- The core of a small humanoid's forearm, which carries two sheet hand plates. Six a year.
- Datum: the face toward the elbow (x = 0, down the arm), with y across the hand plates and z along the elbow's axis.
- Elbow link: bolts to x = 0 with four M2 at y = ±5.66, z = 0.66 and -10.66.
- Hand plates: one on each side, at y = 10 and -10, each held by four M2 screws at x = 4, z = ±5 and x = 49, z = ±10.
- The longer plate's tip is at x = 102, 130 from the elbow axis. The hand pushes but doesn't grip.
- Worst loads, with a drive stalled against a fixed tip: 15 N there along y from the elbow, and 31 N along z from the shoulder. That drive's 3.6 N m gives 17.5 N with the arm hanging straight, and more as the arm is raised sideways, until the 3.15 kg robot itself slides or lifts.
- Its weight counts at the end of a swinging arm.

Twelve threads on three faces call for solid metal at both ends and little between. I mill a 52 × 20 × 30 block of 6061 and cut a 37 × 14 window right through. That leaves 3 mm side walls, a 9 mm end at the elbow and a 6 mm end at the hand. The frame comes to about 43 g, against 84 solid. The window is cut half from each side, so the cutter reaches only 15 mm, and its corners have a 3.5 radius.

The elbow's screws take the worst load: 31 N × 102 mm over rows 11.3 apart is about 140 N a screw, easy for M2 with 4 mm of thread engaged. Those holes are drilled 6.5 deep, which the 9 mm end covers. They pass the side threads with over 2 mm of metal between.

The model, in build123d:

```python
"""Forearm frame."""

import math
from build123d import *

SHEET = 2
PITCH = {2: 0.4, 2.5: 0.45, 3: 0.5}  # ISO metric coarse
HORN_CIRCLE = 16
SQUARE = [(HORN_CIRCLE / 2 * u / math.sqrt(2), HORN_CIRCLE / 2 * v / math.sqrt(2)) for u in (-1, 1) for v in (-1, 1)]  # the elbow link's four holes on that circle, at 45 degrees to y and z
TAP_DEPTH, TAP_DRILL_DEPTH = 5, 6.5  # blind M2 holes
WRIST_L, WRIST_W, WRIST_DEEP, WRIST_AHEAD, WRIST_WINDOW, WRIST_R = 52, 20, 30, 5, (9, 46, 14), 3.5
WRIST_SPOTS = [(4, -5), (4, 5), (49, -10), (49, 10)]
WRIST_TOPS = [(0, y, z - WRIST_AHEAD) for y, z in SQUARE]
X = Vector(1, 0, 0)
Y = Vector(0, 1, 0)
HANGING = (Align.CENTER, Align.CENTER, Align.MAX)
CUT = Mode.SUBTRACT


def on(points, out):
    """Places on a face that looks toward out."""
    return [Plane(point, z_dir=out).location for point in points]


def upright(spots, y, lift=0):
    return [(x, y, z + lift) for x, z in spots]


def holes(points, out, d, depth=SHEET):
    with Locations(*on(points, out)):
        Cylinder(d / 2, depth, align=HANGING, mode=CUT)


def tapped(points, out, d=2, depth=TAP_DEPTH, drilled=TAP_DRILL_DEPTH):
    holes(points, out, d, depth)
    holes(points, out, d - PITCH[d], drilled)


def block(xs, ys, zs, mode=Mode.ADD):
    with Locations((sum(xs) / 2, sum(ys) / 2, sum(zs) / 2)):
        Box(abs(xs[1] - xs[0]), abs(ys[1] - ys[0]), abs(zs[1] - zs[0]), mode=mode)


def pad(plane, us, vs, r):
    """A rounded rectangle between two pairs of edges."""
    with BuildSketch(plane) as outline:
        with Locations((sum(us) / 2, sum(vs) / 2)):
            RectangleRounded(abs(us[1] - us[0]), abs(vs[1] - vs[0]), r)
    return outline.sketch


with BuildPart() as part:
    block((0, WRIST_L), (-WRIST_W / 2, WRIST_W / 2), (-WRIST_DEEP / 2, WRIST_DEEP / 2))
    extrude(pad(Plane.XY, WRIST_WINDOW[:2], (-WRIST_WINDOW[2] / 2, WRIST_WINDOW[2] / 2), WRIST_R), WRIST_DEEP / 2, both=True, mode=CUT)
    tapped(WRIST_TOPS, -X)
    for side in (-1, 1):
        tapped(upright(WRIST_SPOTS, side * WRIST_W / 2), Y * side)

result = part.part
```
